Three planet gears in a robot joint run on pins that stand out from a carrier. This part holds the pins' free ends and ties them back to the carrier's three posts.

Take the post ends as zero, with the gears on the positive side. The pins end in 6.98 mm spigots, which reach from +0.1 to −2.7, on a 45.6 circle at 0°, 120° and 240°. The posts lie between diameters 39 and 58, centred on 60°, 180° and 300°. Each has a 3 mm dowel at its middle on a 49 circle, standing 3 mm proud, and M3 threads on the same circle 13° to either side.

At 150 N m of output each pin pushes sideways here with 1.1 kN. A sun gear, 20 across, spins through the middle. A fixed wall surrounds you at 59.2, and another carrier turns below −3.3, so nothing may reach that far. Any plate must fit any carrier. It runs in gear grease; 1,000 a year.

Half of the carrier's 150 N m enters through the pins and has to reach the posts. Three dowels take it without help from friction: 75 / (3 × 0.0245) = 1.02 kN each, or 126 MPa on the 2.7 mm that the dowel's chamfer leaves. At the pins it is 1,100 / (7 × 2.4) = 65 MPa. 7075-T6 carries both.

The plate is a flat ring, 58 across with a 24 bore, which clears the sun by 2 mm. It is parted from bar and faced, and all its holes are made in one set-up. The reamed ones then lie within circles of 0.02, as do the carrier's, so a pin or dowel can stand 0.01 + 0.01 = 0.02 off its hole's centre and needs 0.04 of play. The pin holes are therefore 7.02, which gives the spigots 0.04, and the dowel holes 3.05, which leaves 0.042 round a dowel at its largest, 3.008. With holes of 7 and 3.03 they would have only 0.02 and 0.022, and not every plate would go on every carrier. Pieces at the limits of their tolerance still have to be tried.

Six countersunk M3 screws hold it, with their heads just under the face, because the next carrier can come within 0.3 of it. The countersinks are 1.7 deep, which leaves 1.3 of straight hole under each head.

The part in CadQuery (millimetres):

```python
"""Carrier plate. The post ends, the brief's zero, are at z = 40.4 here; the gears are on the +z side."""

import math
import cadquery as cq

DOWEL_PLAY = 0.05  # a dowel's play in the piece that goes on over it; the dowel is bought at size, so the hole has it
PIN_EASE = 0.02  # what a pin's hole has over 7 mm; the spigot is 0.02 under, which makes 0.04 of play
EDGE = 0.2  # a broken edge
CLEAR = {2: 2.2, 2.5: 2.7, 3: 3.4, 4: 4.3}  # clearance holes by thread
SINK_D = {2.5: 5.7, 3: 6.8}  # the countersinks of ISO 10642 screws
POST_ANGLE = 60
POST_CIRCLE = 49
POST_SCREW_SPREAD = 13
POST_DOWEL = 3
CARRIER_PLATE_D, CARRIER_PLATE_BORE, CARRIER_PLATE_T = 58, 24, 3
PLANETS = 3
OUT_MODULE = 0.8
OUT_SUN = 23
OUT_PLANET = 34
OUT_ORBIT = OUT_MODULE * (OUT_SUN + OUT_PLANET)
SIDE_ROOM = 0.3
Z_OUT_PLANET = 40.7
Z_POST = Z_OUT_PLANET - SIDE_ROOM
Z_CARRIER_PLATE = Z_POST - CARRIER_PLATE_T
OUT_PIN_END_D = 7


def polar(radius, angle):
    return radius * math.cos(math.radians(angle)), radius * math.sin(math.radians(angle))


def spaced(count, first=0):
    return [first + k * 360 / count for k in range(count)]


POST_SCREW_ANGLES = [a + side * POST_SCREW_SPREAD for a in spaced(PLANETS, POST_ANGLE) for side in (-1, 1)]

top = cq.Workplane("XY", origin=(0, 0, Z_POST))
underside = cq.Workplane(cq.Plane(origin=(0, 0, Z_CARRIER_PLATE), xDir=(1, 0, 0), normal=(0, 0, -1)))

plate = (
    cq.Workplane("XY", origin=(0, 0, Z_CARRIER_PLATE))
    .circle(CARRIER_PLATE_D / 2)
    .circle(CARRIER_PLATE_BORE / 2)
    .extrude(CARRIER_PLATE_T)
    .faces("|Z")
    .edges()
    .chamfer(EDGE)
    .copyWorkplane(top)
    .pushPoints([polar(OUT_ORBIT / 2, a) for a in spaced(PLANETS)])
    .hole(OUT_PIN_END_D + PIN_EASE)
    .copyWorkplane(top)
    .pushPoints([polar(POST_CIRCLE / 2, a) for a in spaced(PLANETS, POST_ANGLE)])
    .hole(POST_DOWEL + DOWEL_PLAY)
    .copyWorkplane(underside)
    .pushPoints([polar(POST_CIRCLE / 2, -a) for a in POST_SCREW_ANGLES])
    .cskHole(CLEAR[3], SINK_D[3], 90, CARRIER_PLATE_T + 1)
)

result = plate
```
